An operator turns a knob to raise or lower a cutting torch on a toothed rod. This part links the two.
- Rod: rack of module 1, 20 degrees, pitch line 10 mm from the rod's axis. The pinion's axis lies 18.5 mm from the rod's axis and square to it.
- Holder, from its middle along the pinion's axis: 10 mm bearings from 10 to 19 mm on both sides, and a pocket 20 mm across and 20 mm long between them. The outer bearing is a separate bush, fitted last.
- Knob: 10 mm bore, from 21 to 43 mm, held by an M5 set screw at 28 mm.
- Load at the teeth about 60 N, by hand; 150 mm of travel.
- Dust and spatter nearby. Forty a year.

Pitch line and axis are 8.5 mm apart, so module 1 gives 17 teeth, just about the fewest that 20-degree teeth allow without real undercut. One turn moves the torch 53 mm; the whole travel takes under three turns.

Teeth and shaft are one piece of C45. The tooth roots are 14.5 mm across and the journals 10 mm, so the hob runs out freely at both ends and no key or pin is needed. The torque is only 60 × 0.0085 = 0.5 N m.

The toothed part is 19.6 mm wide in a 20 mm pocket: its ends locate the shaft with 0.4 mm of float. At 19 mm over the tips it passes into the pocket before the bush closes it. The journals have 0.04 mm of play. The stem ends at 42 mm with a flat 20 mm long, so the knob's screw can't slip or raise a burr in the bore. Blackening and grease keep rust off.

CAD program (CadQuery, mm):

```python
"""Height pinion."""

import math
import cadquery as cq

BACKLASH = 0.06
JOURNAL_PLAY = 0.04  # off the shaft
RACK_MODULE = 1
HEIGHT_PINION_TEETH = 17
JOURNAL_D = 10
HEIGHT_PINION_W = 19.6
HEIGHT_PINION_TAIL = 18.5
HEIGHT_PINION_STEM = 42
KNOB_FLAT_L = 20


def gear_outline(module, teeth):
    """Involute teeth of 20 degrees, one of them centred on x."""
    pressure, pitch_r = math.radians(20), module * teeth / 2
    base_r, root_r, tip_r = pitch_r * math.cos(pressure), pitch_r - 1.25 * module, pitch_r + module
    middle_r = (base_r + tip_r) / 2

    def flank(r, tooth, side):
        roll = math.acos(min(base_r / r, 1))
        half = (math.pi * module / 2 - BACKLASH) / (2 * pitch_r) + math.tan(pressure) - pressure - math.tan(roll) + roll
        turn = 2 * math.pi * tooth / teeth + side * half
        return r * math.cos(turn), r * math.sin(turn)

    outline = cq.Workplane("XY").moveTo(*flank(root_r, 0, -1))
    for tooth in range(teeth):
        outline = (
            outline.lineTo(*flank(base_r, tooth, -1))
            .threePointArc(flank(middle_r, tooth, -1), flank(tip_r, tooth, -1))
            .threePointArc(flank(tip_r, tooth, 0), flank(tip_r, tooth, 1))
            .threePointArc(flank(middle_r, tooth, 1), flank(base_r, tooth, 1))
            .lineTo(*flank(root_r, tooth, 1))
            .threePointArc(flank(root_r, tooth + 0.5, 0), flank(root_r, tooth + 1, -1))
        )
    return outline.close()


pinion = (
    cq.Workplane("XY", origin=(0, 0, -HEIGHT_PINION_TAIL))
    .circle((JOURNAL_D - JOURNAL_PLAY) / 2)
    .extrude(HEIGHT_PINION_TAIL + HEIGHT_PINION_STEM)
    .edges("%CIRCLE")
    .chamfer(0.5)
)
pinion = pinion.union(gear_outline(RACK_MODULE, HEIGHT_PINION_TEETH).extrude(HEIGHT_PINION_W / 2, both=True))

# flat for the knob's set screw
knob_flat = cq.Workplane("XY", origin=(JOURNAL_D / 2 - 1, 0, HEIGHT_PINION_STEM - KNOB_FLAT_L)).box(
    2, JOURNAL_D, KNOB_FLAT_L, centered=(False, True, False)
)

result = pinion.cut(knob_flat)
```
